- A folding drone arm is locked by a plastic star knob on an M8 bolt. An inductive switch must report when the knob is fully home; this piece makes the knob visible to it.
- Datum: the knob's end face, on the bolt's axis.
- Knob: neck 14 mm in diameter and 13 mm long, then a 40 mm star.
- When home, the neck's end sits 2 mm deep in a recess, so the surrounding metal reaches 2 mm up the neck.
- Switch: 5 mm in diameter, parallel to the bolt, 14.5 mm off its axis, its tip 1.7 mm up the neck. It senses steel within 1.5 mm.
- A fixed barrel stands 22 mm off the axis.
- The knob is turned by hand, outdoors. Thread pitch 1.25 mm.
- 400 a year.

The switch's range is given for steel, so the collar is mild steel, turned from bar and zinc-plated against rain.

As the knob turns, the target must look the same at every angle, which calls for a full ring. The switch covers radii from 12 to 17 mm. A 36 mm flange covers all of it and stays 4 mm off the barrel.

The flange's face must be 2.5 mm up the neck: that clears the metal round the recess by 0.5 mm and leaves 0.8 mm to the switch. No adjustment is needed for this. The collar is 10.5 mm long and is pushed up the 13 mm neck until it meets the star. Backing the knob out by 0.7 mm, just over half a turn, takes the flange out of range.

The sleeve behind the 2 mm flange has a 1.45 mm wall and a 14.1 mm bore. It gives the adhesive about 460 mm² on the neck.

The flange's rim lies 8.5 mm from the star, where fingertips reach it, and sharp turned edges could cut them. Both its edges therefore have a 0.3 mm chamfer. The flat face still reaches a radius of 17.7 mm, past the switch's 17 mm.

The part in build123d (millimetres):

```python
"""Lock collar."""

from build123d import *

LOCK_COLLAR_D, LOCK_COLLAR_ZS = 36, (2.5, 13)  # along the knob
EDGE_BREAK = 0.3  # on both edges of the rim, which a hand meets


def outline(points, plane=Plane.XY):
    """A sketch through corners (x, y) or (x, y, radius)."""
    if sum(a[0] * b[1] - a[1] * b[0] for a, b in zip(points, points[1:] + points[:1])) < 0:
        points = points[::-1]
    with BuildSketch(plane) as sketch:
        Polygon(*[p[:2] for p in points], align=None)
        for x, y, r in (p for p in points if len(p) > 2):
            fillet(sketch.vertices().sort_by_distance((x, y, 0))[0], r)
    return sketch.sketch


def turned(profile):
    """Revolves corners (radius, z) about Z."""
    revolve(outline(profile, Plane.XZ), Axis.Z)


def lock_collar_profile():
    (low, high), r, c = LOCK_COLLAR_ZS, LOCK_COLLAR_D / 2, EDGE_BREAK
    return [(7.05, low), (r - c, low), (r, low + c), (r, low + 2 - c), (r - c, low + 2), (8.5, low + 2), (8.5, high), (7.05, high)]


with BuildPart() as collar:
    turned(lock_collar_profile())

result = collar.part
```
